The flat water tank of a cleaning robot is filled by its owner through a 14 mm round hole, and this part closes it. The hole goes through a 1.4 mm wall at the bottom of a round recess, 22 mm across and 1.4 mm deep, in the tank's roof; a lid closes 0.2 mm above that roof. A pump draws the water out, so air must be able to follow, yet the tank, 11 mm deep inside, must not drip here when it is turned upside down. It is opened by hand before every mopping run, and 300,000 are needed a year.

Sealing by squeeze, and surviving daily pulling, calls for a soft elastic part, so I press it from silicone. The sleeve is 14.6 mm across in the 14 mm hole, which gives the seal. Just below the wall it swells to a 15.4 mm bead that snaps through and holds it, then tapers to 13 mm so that it finds the hole. The sleeve is hollow, with a wall of about 2 mm, so that it can fold inward on the way.

The head is 21.6 mm across and 1.3 mm thick. It stays just below the roof and clear of the lid. One side is cut to a flat, which opens a 2.4 mm gap to the recess for a fingernail.

Air has to come in through the head. A plain 1.2 mm hole there would keep the water in only while the tank is level. Surface tension across it holds 4 x 0.072 / 0.0012 = 240 Pa, or 24 mm of water. With the tank upside down and level, 12.3 mm stand over its mouth: the tank's 11 mm and the head's 1.3 mm.

That is not enough in the hand. The tank runs on for 223 mm to one side of the hole, so about 3 degrees of tilt bring a full tank to 24 mm, and stood on end it reaches 223 mm, or 2.2 kPa. A plain hole then drips until the air inside has thinned enough to hold the rest. So the air comes in through a duckbill valve moulded in one with the plug: a 3 mm bore through the head, and under it, inside the sleeve, a bill 5 mm across and 4 mm long with a 3 mm slit. A blade cuts the slit after moulding; the model shows it 0.02 mm wide.

Water stands round the bill and presses its two lips together, the harder the higher it stands. The pump's suction opens them. Each lip is 0.5 mm thick and held at both ends of the slit, so in silicone of 2 N/mm2 a suction of 2 kPa bows it by about 0.002 x 3^4 / (32 x 2 x 0.5^3) = 0.02 mm, and air passes. A small diaphragm pump draws several times that.

The part in CadQuery (millimetres):

```python
"""Fill plug."""

import cadquery as cq

TANK_WALL = 1.4


def bill(r, half, z0, z1):
    """A round stem from z0 to z1, pinched below to a flat end along x; half is half the end's thickness."""
    pinch = (
        cq.Workplane("YZ")
        .polyline([(-half - 2.5, 3), (half + 2.5, 3), (half + 2.5, 0), (half, -3), (half, -6), (-half, -6), (-half, -3), (-half - 2.5, 0)])
        .close()
        .extrude(3, both=True)
    )
    return cq.Workplane("XY", origin=(0, 0, z0)).circle(r).extrude(z1 - z0).intersect(pinch)


# A bead holds it in, a flat takes a fingernail, and a duckbill valve lets air follow the water but lets no water out
head = (
    cq.Workplane("XY")
    .circle(21.6 / 2)
    .extrude(1.3)
    .intersect(cq.Workplane("XY").box(43.2, 30.2, 1.3, centered=(True, False, False)).translate((0, 8.6 - 30.2, 0)))
)
bead = (
    cq.Workplane("XZ")
    .polyline([(5.4, 0), (7.3, 0), (7.3, -TANK_WALL), (7.7, -TANK_WALL - 0.5), (6.5, -4.5), (5.4, -4.5)])
    .close()
    .revolve(360, (0, 0), (0, 1))
)

result = (
    head.union(bead)
    .union(bill(2.5, 0.5, -4, 1))
    .cut(bill(1.5, 0.01, -5, 2))  # bore, and the slit that a blade cuts after moulding
)
```
